Five of these seats on each fixture, 150 a year, hold either the rim of a car lamp or a part to be fitted to it, both 24 mm wide (+0/−0.3), which are laid in by hand and must come out unmarked. Each seat sits on an aluminium post 50 mm wide and 30 mm deep, whose front face has two M5 threads 26 mm apart, 14 mm below its top; the rim's underside is to lie 30 mm above that top, with its front edge 2 mm behind the post's front face. A clamp presses the rim down with up to 120 N, and a robot may push it against the seat's front or back with 140 N.

The rim needs a seat that doesn't scratch a painted or clear surface and keeps its size. Acetal is no softer than clear polycarbonate, but far softer than metal; it keeps its size, slides well, and mills cleanly without coating. Smooth faces and broken edges must do the rest, so the first seats are to be tried with painted and clear rims.

The notch is 24.15 mm wide (±0.05) and 14 mm deep, open at the top and at both ends. An end mill can run straight through it and leave square corners at its floor, so the rim lies flat.

A notch of 24 mm would have no play for a rim of the full 24 mm, which could jam, and sharp edges could scrape the rim. This one leaves 0.1 to 0.5 mm of play, and its edges are chamfered: 1 mm along the top, 0.5 mm at both ends. The play is taken from the rear wall, so the front wall's inner face stays 2 mm behind the post's front.

The walls are 14 mm thick in front and 11.85 mm behind. The robot's push at the top of the rear wall gives 140 × 14/(56 × 11.85²/6) = 1.5 MPa, far below what acetal bears.

A lug 12 mm thick hangs 24 mm down over the post's front and takes the two M5 screws. The clamp's force goes through the body into the post's top, not through the screws. The seat is 56 mm long, 3 mm more than the post on each side.

CAD program (FreeCAD, mm):

```python
"""Nest."""

import FreeCAD as App
import Part
from FreeCAD import Vector

X = Vector(1, 0, 0)
CLEARANCE = {2: 2.4, 2.5: 2.9, 3: 3.4, 4: 4.5, 5: 5.5, 6: 6.6, 8: 9}

STAND_T = 30
NEST_W, NEST_H, NEST_LAP, NEST_FRONT = 56, 44, 24, 12
NEST_NOTCH = (2, 26.15, 14)  # from, to, deep; 24.1 to 24.2 wide, for a rim of up to 24
NOTCH_TOP, NOTCH_END = 1, 0.5  # chamfers on its edges: along the top, and at both ends


def nest_section(z):
    """x runs to the back and y up from the stand's top front edge. The lamp's rim lies in the notch."""
    back, (x0, x1, deep) = STAND_T + 8, NEST_NOTCH
    notch = [(x1 + NOTCH_TOP, NEST_H), (x1, NEST_H - NOTCH_TOP), (x1, NEST_H - deep), (x0, NEST_H - deep), (x0, NEST_H - NOTCH_TOP), (x0 - NOTCH_TOP, NEST_H)]
    points = [(-NEST_FRONT, -NEST_LAP), (0, -NEST_LAP), (0, 0), (back, 0), (back, NEST_H), *notch, (-NEST_FRONT, NEST_H)]
    return Part.Face(Part.makePolygon([Vector(x, y, z) for x, y in points + points[:1]]))


def notch_ends(piece):
    """The notch's edges on the seat's two end faces."""
    x0, x1, _ = NEST_NOTCH
    ends = [e for e in piece.Edges if abs(abs(e.CenterOfMass.z) - NEST_W / 2) < 0.01]
    return [e for e in ends if x0 - NOTCH_TOP < e.CenterOfMass.x < x1 + NOTCH_TOP and e.CenterOfMass.y > 1]


def nest_holes():
    r = CLEARANCE[5] / 2
    return [Part.makeCylinder(r, NEST_FRONT + 2, Vector(-NEST_FRONT - 1, -NEST_LAP / 2 - 2, z), X) for z in (-13, 13)]


thick = NEST_W
section = nest_section(-thick / 2)
holes = nest_holes()

piece = section.extrude(Vector(0, 0, thick))
piece = piece.makeChamfer(NOTCH_END, notch_ends(piece))
piece = piece.cut(holes)

result = piece
Part.show(result)
```
